- Drain connection at the lowest point of a chiller's water circuit. A technician opens it from behind the cabinet, twice a year and before frost.
- Datum: the outer face of the evaporator's back cover, lengths counted toward the rear.
- The cover is stainless steel, with a drain hole of 10. The whole evaporator is joined in a brazing furnace.
- The cabinet's rear panel lies 12 to 13.5 from the datum, and has a hole of 22 on the same axis. Foam fills the space between.
- It is closed by a G1/4 hexagon plug, 19 across flats, with a thread 12 long, on a copper washer of 13.5 x 18 x 1.5.
- Water or glycol mix stands in it all the time; aluminium and plain steel are ruled out.
- 1,500 a year.

The water has to leave outside the cabinet, and the plug has to be within a spanner's reach. A threaded sleeve does both. I turn it from stainless steel 316, which goes through the furnace with the evaporator and stands the water.

It is 18 long, so its end stands 4.5 beyond the rear panel. The plug's hexagon measures about 22 over its corners, as much as the panel's hole, so it has to sit outside. There the water also runs clear of the foam and the floor pan.

The outside is 20, which leaves 1 all round in the panel's hole for errors in the evaporator's position. The end face is wide enough for the whole 18 mm washer. Behind the G1/4 thread 3.4 of wall remains, and the foot gives π/4 × (20² − 13.2²) = 177 mm² of braze to hold against the spanner.

The thread runs right through, which is simpler to cut than a blind one. Less the washer, the plug uses 10.5 of it, and its tip stays 7.5 clear of the cover's drain hole.

The part in FreeCAD (millimetres):

```python
"""Evaporator drain. It stands behind the lower water port, the circuit's lowest point, and reaches out through the rear panel."""

import FreeCAD as App
import Part
from FreeCAD import Vector

LOW_DRAIN_D = 20
LOW_DRAIN_L = 18
G_QUARTER = (13.16, 1.337)


def ring(outside, bore, z0, z1):
    base = Vector(0, 0, z0)
    return Part.makeCylinder(outside / 2, z1 - z0, base).cut(Part.makeCylinder(bore / 2, z1 - z0, base))


boss = ring(LOW_DRAIN_D, G_QUARTER[0], 0, LOW_DRAIN_L)  # G1/4

result = boss
Part.show(result)
```
